- Ties a linear slide to one run of its closed toothed belt.
- Heights count from the web under the belt, sideways distances from the line midway between the belt's two runs.
- Belt: HTD 3M, 15 mm wide, edges 2.5 and 17.5 mm up. Each run's toothed face is 11.08 mm from the line, with 1.2 mm of back outside it.
- The slide's underside is 28 mm up. Two M4 screws come down through it, 5 mm either side of the clamp's middle along the belt and 3 mm off the line, away from the gripped run.
- A flat steel jaw, 20 mm long, closes on the belt's back with two M3 screws, 9 mm apart and 23 mm up.
- The free run passes untouched.
- At the ends of travel a pulley flange comes within 16 mm of the clamp's middle.
- Pull: up to 175 N, both ways. 400 a year.

Friction alone would let the belt creep, so the teeth take the pull. Six grooves at 3 mm pitch, 1.9 mm wide and 1.2 mm deep, share 175 N at about 29 N each.

The block sits between the two runs. Its grooved face lies at 11.08 mm, level with the belt's toothed face, and its back stops at 8.5 mm on the other side, clear of the free run's teeth. It is 20 mm long, which leaves 6 mm to the pulley flange at the end of travel.

Above the belt the face steps out by 1.1 mm to carry the jaw. The belt's back is 1.2 mm thick, so the jaw squeezes it by 0.1 mm and then seats on metal; overtightening can't crush it. The grooves run out at the lower end, so the belt slides in sideways.

I mill it from 6061 plate and anodise it. The M4 threads go 12 mm deep from the top and stay 3 mm clear of the M3 holes.

The part in build123d (millimetres):

```python
"""Belt clamp."""

from build123d import *

def grid(first, second):
    return [(a, b) for a in first for b in second]


def pair(half, middle=0):
    return (middle - half, middle + half)


def row(count, pitch, middle=0):
    return [middle + (k - (count - 1) / 2) * pitch for k in range(count)]


SADDLE_W0 = 28
BELT_PITCH = 3
BELT_T = 1.2
PULLEY_R = 11.08
CLAMP_L, CLAMP_TEETH = 20, 6  # it is 6 from pulley or idler when a buffer touches
CLAMP_V0, CLAMP_W0, CLAMP_STEP, CLAMP_SEAT = -8.5, 4, 19, PULLEY_R + BELT_T - 0.1
CLAMP_JAW_SCREWS, CLAMP_TOP_SCREWS = grid(pair(4.5), [23]), grid(pair(5), [-3])
WORLD = Location()
FACING = {"+Z": (0, 0, 0), "-Z": (180, 0, 0), "+X": (0, 90, 0), "-X": (0, -90, 0), "+Y": (-90, 0, 0), "-Y": (90, 0, 0)}
CUT = Mode.SUBTRACT


def point(axis, spot, level):
    """The point at `level` along an axis; `spot` gives the other two coordinates in the order x, y, z."""
    a, b = spot
    return {"X": (level, a, b), "Y": (a, level, b), "Z": (a, b, level)}[axis[-1]]


def on(frame, way, spots, level):
    return [frame * Location(point(way, spot, level), FACING[way]) for spot in spots]


def bosses(axis, spots, d, start, end, mode=Mode.ADD):
    with Locations(*on(WORLD, "+" + axis, spots, (start + end) / 2)):
        Cylinder(d / 2, abs(end - start), mode=mode)


def holes(axis, spots, d, start, end):
    bosses(axis, spots, d, start, end, CUT)


def outline(corners):
    """A sketch through corners (a, b), or (a, b, radius) where they are rounded."""
    with BuildSketch(mode=Mode.PRIVATE) as sketch:
        Polygon(*[corner[:2] for corner in corners], align=None)
        for a, b, radius in sorted((c for c in corners if len(c) == 3), key=lambda c: c[2]):
            fillet(sketch.vertices().sort_by_distance((a, b, 0))[0], radius)
    return sketch.sketch


def extruded(axis, sketch, start, end, mode=Mode.ADD):
    plane = {"X": Plane.YZ, "Y": Plane.XZ, "Z": Plane.XY}[axis]
    extrude(Pos(point(axis, (0, 0), start)) * (plane * sketch), end - start, dir=point(axis, (0, 0), 1), mode=mode)


def belt_clamp():
    extruded("X", outline([(CLAMP_V0, CLAMP_W0), (PULLEY_R, CLAMP_W0), (PULLEY_R, CLAMP_STEP), (CLAMP_SEAT, CLAMP_STEP), (CLAMP_SEAT, SADDLE_W0), (CLAMP_V0, SADDLE_W0)]), *pair(CLAMP_L / 2))
    with BuildSketch(mode=Mode.PRIVATE) as grooves:
        with Locations(*grid(row(CLAMP_TEETH, BELT_PITCH), [0])):
            SlotOverall(2 * CLAMP_STEP - 0.4, 1.9, rotation=90)  # for the belt's teeth
    extruded("Y", grooves.sketch, PULLEY_R - BELT_T, PULLEY_R, CUT)
    holes("Y", CLAMP_JAW_SCREWS, 3, CLAMP_SEAT, CLAMP_SEAT - 10)


with BuildPart() as p:
    belt_clamp()
    holes("Z", CLAMP_TOP_SCREWS, 4, SADDLE_W0, SADDLE_W0 - 12)

result = p.part
```
